Two upright plates, one in front of the motors and one behind, tie together the side walls of a small indoor balancing robot. Take the middle of the width at axle height as datum.

The walls' inner faces are 83 mm apart, 3 mm thick, with slots 15.3 × 3.3 mm centred 9.5 mm up. The right wall is held by screws alone and comes off, so that either motor can be changed. A 3 mm deck lies on top, its underside 26 mm up, with a recess 32.3 mm long and 3 mm deep in the middle of its edge. Screw heads, 5.6 mm across and 2.4 mm high, hang under the deck at x = -30.5 and 37.5 and overlap the plate's thickness. When the motors turn against each other with 0.23 N m, each plate carries 4.4 N of vertical shear. Ten a year.

With 4.4 N to carry, stiffness in its own plane is all that this plate has to offer, and 3 mm plywood gives plenty. I laser-cut it, tabs included, so that the frame squares itself when it is glued. Glue goes to the left wall and the deck only; the right tab stays dry in its slot, so that the right wall still comes off.

The side tabs are 15 mm wide and 3 mm long, flush with the walls' outer faces, and have 0.5 mm chamfers to find their slots. A 32 mm tab on the upper edge rises through the deck's recess and locates the deck.

Two notches in the upper edge, 7 mm wide and 3.5 mm deep, clear the screw heads by 1.1 mm in height. The right one runs out at the corner because that head's edge is only 1.2 mm from the wall.

The plate is 34.4 mm high at its left end. Its lower edge arches up to leave 20.7 mm below the deck in the middle, with 12 mm radii.

The part in build123d (millimetres):

```python
"""Cross plate."""

from build123d import *

PLY = 3
TAB_LEAD_IN = 0.5
INNER_HALF = 41.5  # centre to the inner face of a side plate
CROSS_LOW, CROSS_ARCH = -8.4, 5.3  # lower edge at the ends and in the middle
ARCH_FOOT, ARCH_CROWN, ARCH_R = 35.5, 24.5, 12
CROSS_TAB_AT, CROSS_TAB_W = 9.5, 15
TOP_TAB_W = 32
HEAD_NOTCH_W, HEAD_NOTCH_DEEP = 7, 3.5  # room for the heads of the board screws
DECK_AT = 26
BOARD_SHIFT = 3.5  # right of the robot's centre
BOARD_HOLE_X = 34


def rounded(corners):
    """An outline through corners (x, y, radius), counter-clockwise."""
    with BuildSketch(mode=Mode.PRIVATE) as outline:
        Polygon(*[(x, y) for x, y, _ in corners], align=None)
        for x, y, radius in corners:
            if radius:
                fillet(outline.vertices().sort_by_distance((x, y, 0))[0], radius)
    return outline.sketch


def tab(width):
    """A tab through a side plate, about the plate's inner face, with its lead-in."""
    with BuildSketch(mode=Mode.PRIVATE) as outline:
        Rectangle(2 * PLY, width)
        chamfer(outline.vertices(), TAB_LEAD_IN)
    return outline.sketch


half = [(ARCH_CROWN, CROSS_ARCH, ARCH_R), (ARCH_FOOT, CROSS_LOW, ARCH_R), (INNER_HALF, CROSS_LOW, 0), (INNER_HALF, DECK_AT, 0)]
outline = rounded(half + [(-x, y, radius) for x, y, radius in reversed(half)])
with BuildPart() as plate:
    with BuildSketch():
        add(outline)
        with Locations(*[(side * INNER_HALF, CROSS_TAB_AT) for side in (-1, 1)]):
            add(tab(CROSS_TAB_W))
        with Locations((0, DECK_AT)):
            Rectangle(TOP_TAB_W, 2 * PLY)
        with Locations(*[(x, DECK_AT) for x in (BOARD_SHIFT - BOARD_HOLE_X, INNER_HALF - HEAD_NOTCH_W / 2)]):
            Rectangle(HEAD_NOTCH_W, 2 * HEAD_NOTCH_DEEP, mode=Mode.SUBTRACT)
    extrude(amount=PLY)

result = plate.part
```
